- Keeps the 230 V windings of a fan motor off their steel core, and guides the coil heads. Datum: the middle of the core, on its axis.
- Core: 70 mm outside, 32 mm bore, ends at ±28 mm. It has 16 slots between parallel 4.2 mm teeth, from 22 to 33.5 mm radius, with 2 mm mouths that must stay open for winding.
- Coil heads: from 20.5 mm radius outward, between 29 and 41 mm from the middle. They pull inward while being wound.
- A cover at each end has a 40.6 mm bore at 41 to 42 mm, and a skirt 68.8 mm across that stands at 29 mm.
- The tube inside the heads is up to 36.6 mm across.
- The rotor turns outside at 70.6 mm bore; its closed end is 43.5 mm from the middle.
- Windings may reach 150 °C.
- Each slot needs 48 mm² clear for wire.
- Yearly need: 20,000 sets.

Sixteen slots, two ends and two coil guides would be a lot of loose pieces to fit. Moulding straight onto the core makes them one. PPS with 40% glass stands the 150 °C.

The slot liners are 0.8 mm thick at the middle of the core and thin to about 0.5 mm at its ends. That taper is the draft for the tool's slot cores, which enter from both sides and meet half way. The slot is therefore tightest at the middle, where the wire still has its 48 mm². The liner stops at the mouth and leaves its 2 mm open.

A 1 mm disc covers each end of the core. At 34.4 mm radius it stays 0.9 mm inside the rotor's bore and gives the cover's skirt a seat. From it rises a 13 mm collar that takes the inward pull of the coils. The collar is 1.8 mm thick at its foot and 1.2 mm at its end. It clears the tube inside, and its tip enters the cover's bore.

The part in FreeCAD (millimetres):

```python
"""Insulation. Slot liners, end discs and collars, moulded onto the stack."""

from math import cos, radians, tan

import FreeCAD as App
import Part
from FreeCAD import Vector

STACK_L = 56
STATOR_D = 70
SLOTS = 16
SLOT_ROOT = 22
SLOT_TOP = 33.5
TOOTH = 4.2
MOUTH = 2
LINER = 0.8
WALL = 1
HEAD_H = 12
HEAD_FOOT = STACK_L / 2 + WALL  # from the middle of the stack
HEAD_END = HEAD_FOOT + HEAD_H
DISC_R = STATOR_D / 2 - 0.6
HEAD_IN_R = 20.5

ORIGIN = Vector(0, 0, 0)
AXIS = Vector(0, 0, 1)
SLOT_PLACES = [(i + 0.5) * 360 / SLOTS for i in range(SLOTS)]  # degrees


def turned(*corners):
    """A solid of revolution about Z from corners (r, z)."""
    points = [Vector(r, 0, z) for r, z in corners]
    section = Part.Face(Part.makePolygon(points + points[:1]))
    return section.revolve(ORIGIN, AXIS, 360)


def slot_section(inset, mouth=0, z=0):
    """One slot between parallel teeth, on +X."""
    half = radians(180 / SLOTS)
    side = [(x, x * tan(half) - (TOOTH / 2 + inset) / cos(half)) for x in (SLOT_TOP - inset, SLOT_ROOT + inset)]
    if mouth:
        side = [(STATOR_D / 2 + 1, mouth / 2), (SLOT_TOP - inset, mouth / 2)] + side
    points = [Vector(x, y, z) for x, y in side + [(x, -y) for x, y in side[::-1]]]
    return Part.makePolygon(points + points[:1])


def at_slots(shape):
    """A copy of the shape at every slot."""
    return [shape.rotated(ORIGIN, AXIS, angle) for angle in SLOT_PLACES]


face, collar = STACK_L / 2, HEAD_IN_R
draft = 0.27
slot = Part.makeLoft([
    slot_section(LINER, MOUTH),
    slot_section(LINER - draft, MOUTH + 2 * draft, face + WALL),
], True, True)

insulation = turned((collar - 1.8, face), (DISC_R, face), (DISC_R, face + WALL), (collar, face + WALL),
                    (collar - 0.3, HEAD_END + WALL), (collar - 1.5, HEAD_END + WALL))
insulation = insulation.rotated(ORIGIN, AXIS, SLOT_PLACES[0])  # the seam of the disc's rim falls in a slot mouth
liner = Part.Face(slot_section(0)).extrude(Vector(0, 0, face))
insulation = insulation.multiFuse(at_slots(liner)).removeSplitter()
insulation = insulation.cut(at_slots(slot))
insulation = insulation.fuse(insulation.mirror(ORIGIN, AXIS)).removeSplitter()

result = insulation
Part.show(result)
```
